- Seals a removable plastic cover to the side of a robot's wrist fork, to IP54. Two per robot, 1,000 a year.
- Both parts share one outline: circles of 68 and 61 mm radius, 148.5 mm apart, joined by tangents.
- The fork's flat rim is 10 mm wide inside that outline. The cover's edge is only 3 mm wide, but round each screw it widens inward past the fork's rim.
- Six cover screws stand 5.5 mm inside the outline. Round each, a 6.5 mm collar on the cover bottoms on the fork and leaves a 1 mm gap for the seal.
- The cover is plastic and must not be bowed by the seal's push.
- Splashes, dust, shop temperatures; opened now and then for service.

A soft seal is needed, as a stiff one would lift the plastic cover between its screws. Closed-cell foam pushes back little and soaks up no water. At 1.5 mm thick it is squeezed by a third when the collars bottom at 1 mm.

It is cut from flat sheet in one piece, so there is no joint to leak. The shape is symmetrical about its long axis and fits either side of the fork.

The strip is 11 mm wide, but between the screws the cover squeezes only its outer 3 mm. Its six holes are 6.8 mm, just clear of the collars, which leaves 2.1 mm of foam on each side of every hole. The inner edge overhangs the fork's rim by 1 mm, so inside the collars only 1.1 mm bears on metal. The spray test has to look at those places first.

The part in OpenSCAD (millimetres):

```openscad
// Wrist gasket.

$fn = 96;

function polar(r, angle) = [r * cos(angle), r * sin(angle)];

function belt_centres(teeth, small, large) =
    let (free = (teeth - (small + large) / 2) * BELT_PITCH)
    (free + sqrt(pow(free, 2) - 2 * pow((large - small) * BELT_PITCH / PI, 2))) / 4;

BELT_PITCH = 3;
BELT_5 = [145, 44, 48];
MOTOR_5_X = belt_centres(BELT_5[0], BELT_5[1], BELT_5[2]);
OVAL = [68, 61];
FORK_RIM = 10;
GASKET_T = 1.5;
COLLAR_D = 6.6;
OVAL_SCREWS = [
    for (end = [[0, OVAL[0], [90, 180, 270]], [MOTOR_5_X, OVAL[1], [-90, 0, 90]]])
        for (a = end[2])
            [end[0], 0] + polar(end[1] - 5.5, a)
];

// The hull of two circles.
module teardrop(r1, centre, r2) {
    hull() {
        circle(r1, $fn = 360);
        translate(centre) circle(r2, $fn = 360);
    }
}

module oval(inset = 0) {
    teardrop(OVAL[0] - inset, [MOTOR_5_X, 0], OVAL[1] - inset);
}

module wrist_gasket() {
    linear_extrude(GASKET_T)
        difference() {
            oval();
            oval(FORK_RIM + 1);
            for (p = OVAL_SCREWS)
                translate(p) circle(COLLAR_D / 2 + 0.1);
        }
}

wrist_gasket();
```
